A telescopic column lifts a seated child. This part caps the outer tube, guides the inner tube and holds the roller that the inner tube leans on.

- Datum: top of the outer tube, on the column's axis.
- Outer tube: 80 (fore and aft) x 60, wall 3. Its rear is cut away 11 deep and 21 down.
- Inner tube: 60 x 50, powder coated; coating and tolerance add up to 0.5 mm.
- Roller: 24 diameter, 38 long, axis 42 behind and 7 below the datum, on a 10 mm pin 60 long. It must touch the inner tube's rear face.
- Load: 1,500 N rearward on the roller; the tube moves at 5 mm/s.
- The lifted head comes down to 46 mm above the datum; leave 25 for fingers.
- The roller must be replaceable.
- Yearly need: 60.

The roller takes the load, and the rest only steers, so the part can be its own bearing material. I mill it from acetal, which slides on paint without grease.

The opening is 50.8 mm wide and has 0.8 mm ahead of the tube, more than coating and tolerance need. Behind the tube it stands back 1.5 mm, so that only the roller touches there.

The roller sits in a 39 mm slot that is open to the rear. Its pin has 10.5 mm of grip on each side: 1,500 / (2 x 10.5 x 10) = 7 MPa. The pin's hole is blind, with a 4 mm hole opposite for a drift.

A 20 mm deep skirt passes the load to the front of the outer tube, where two M3 screws keep the collar down. The roof is 10 mm high and leaves 36 mm below the head.

CAD program (FreeCAD, mm):

```python
"""Guide collar."""

import FreeCAD as App
import Part
from FreeCAD import Vector

SIDES = (-1, 1)
NX = Vector(-1, 0, 0)
PY = Vector(0, 1, 0)
NY = Vector(0, -1, 0)
LEAD_IN = 0.5
DRILL_CONE = 0.3  # the height of a drill's point, as a share of its diameter
OUTER = (80, 60)
OUTER_TOP = 481
INNER = (60, 50)
COLLAR, COLLAR_REAR, COLLAR_ROOF, COLLAR_IN, COLLAR_SCREW = (92, 72), -55, 10, 20, (15, 10)
GUIDE_ROLLER, GUIDE_ROLLER_PLAY, GUIDE_RELIEF, NEEDLES = (24, 38), 0.5, 1.5, (10, 14, 15)  # needle bearing HK1015
TOP_ROLLER_AT = 474
TOP_PIN_L = 60
OUTER_STEP = (11, 21)
GUIDE_PLAY = 0.8


def plain(at, along, d, depth, **more):
    """A row of a hole table. More words: blind, ream, sink (the countersink's diameter)."""
    return dict(at=at, along=along, d=d, depth=depth, **more)


def cut_holes(shape, table):
    for row in table:
        along = row["along"]
        for p in row["at"]:
            at = Vector(*p)
            shape = shape.cut(Part.makeCylinder(row["d"] / 2, row["depth"], at, along))
            if row.get("blind"):
                drill, depth = (round(row["d"] - 0.2, 1), row["depth"] + 0.5) if row.get("ream") else (row["d"], row["depth"])
                shape = shape.cut(Part.makeCylinder(drill / 2, depth, at, along))
                # the drill's point
                shape = shape.cut(Part.makeCone(drill / 2, 0.1, DRILL_CONE * drill, at + along * depth, along))
            if "sink" in row:
                shape = shape.cut(Part.makeCone(row["sink"] / 2, row["d"] / 2, (row["sink"] - row["d"]) / 2, at, along))
    return shape


COLLAR_SPOTS = lambda u, top: [(u, s * COLLAR_SCREW[0], top - COLLAR_SCREW[1]) for s in SIDES]


def spanning(rear, front, width, r, bottom, height):
    """A rounded oblong between two places ahead of the column's axis."""
    block = Part.makeBox(front - rear, width, height, Vector(rear, -width / 2, bottom))
    uprights = [e for e in block.Edges if abs(e.CenterOfMass.z - bottom - height / 2) < 0.01]
    return block.makeFillet(r, uprights)


ROLLER_SLOT, PIN_HOLE = GUIDE_ROLLER[1] + 2 * GUIDE_ROLLER_PLAY, NEEDLES[0] - 0.03
TOP_ROLLER = (-(INNER[0] + GUIDE_ROLLER[0]) / 2, TOP_ROLLER_AT - OUTER_TOP)  # in the collar
ROLLER_ROOM = GUIDE_ROLLER[0] / 2 + 1
COLLAR_HOLES = [
    plain(COLLAR_SPOTS(COLLAR[0] / 2, 0), NX, 3.4, (COLLAR[0] - OUTER[0]) / 2),
    plain([(TOP_ROLLER[0], COLLAR[1] / 2, TOP_ROLLER[1])], NY, PIN_HOLE, (COLLAR[1] + TOP_PIN_L) / 2, blind=True, ream=True, sink=NEEDLES[0] + 2 * LEAD_IN),
    plain([(TOP_ROLLER[0], -COLLAR[1] / 2, TOP_ROLLER[1])], PY, 4, (COLLAR[1] - TOP_PIN_L) / 2),  # for a drift
]


def collar_socket():
    return spanning(OUTER_STEP[0] - OUTER[0] / 2 - 5.4, OUTER[0] / 2, OUTER[1] + GUIDE_PLAY, 5.2, -COLLAR_IN, COLLAR_IN)


def collar_opening():
    return spanning(-INNER[0] / 2 - GUIDE_RELIEF, INNER[0] / 2 + GUIDE_PLAY, INNER[1] + GUIDE_PLAY, 5.4, 0, COLLAR_ROOF)


def make_guide_collar():
    """A cap on the outer column, whose top is z = 0. Its opening guides the inner column at the sides and ahead, and its roller does so behind."""
    collar = spanning(COLLAR_REAR, COLLAR[0] / 2, COLLAR[1], 6, -COLLAR_IN, COLLAR_IN + COLLAR_ROOF)
    collar = collar.cut(collar_socket())
    collar = collar.cut(collar_opening())
    corner = Vector(COLLAR_REAR - OUTER[0] / 2, -ROLLER_SLOT / 2, TOP_ROLLER[1] + ROLLER_ROOM - OUTER[0])
    collar = collar.cut(Part.makeBox(OUTER[0], ROLLER_SLOT, OUTER[0], corner))
    return cut_holes(collar, COLLAR_HOLES).removeSplitter()


result = make_guide_collar()
Part.show(result)
```
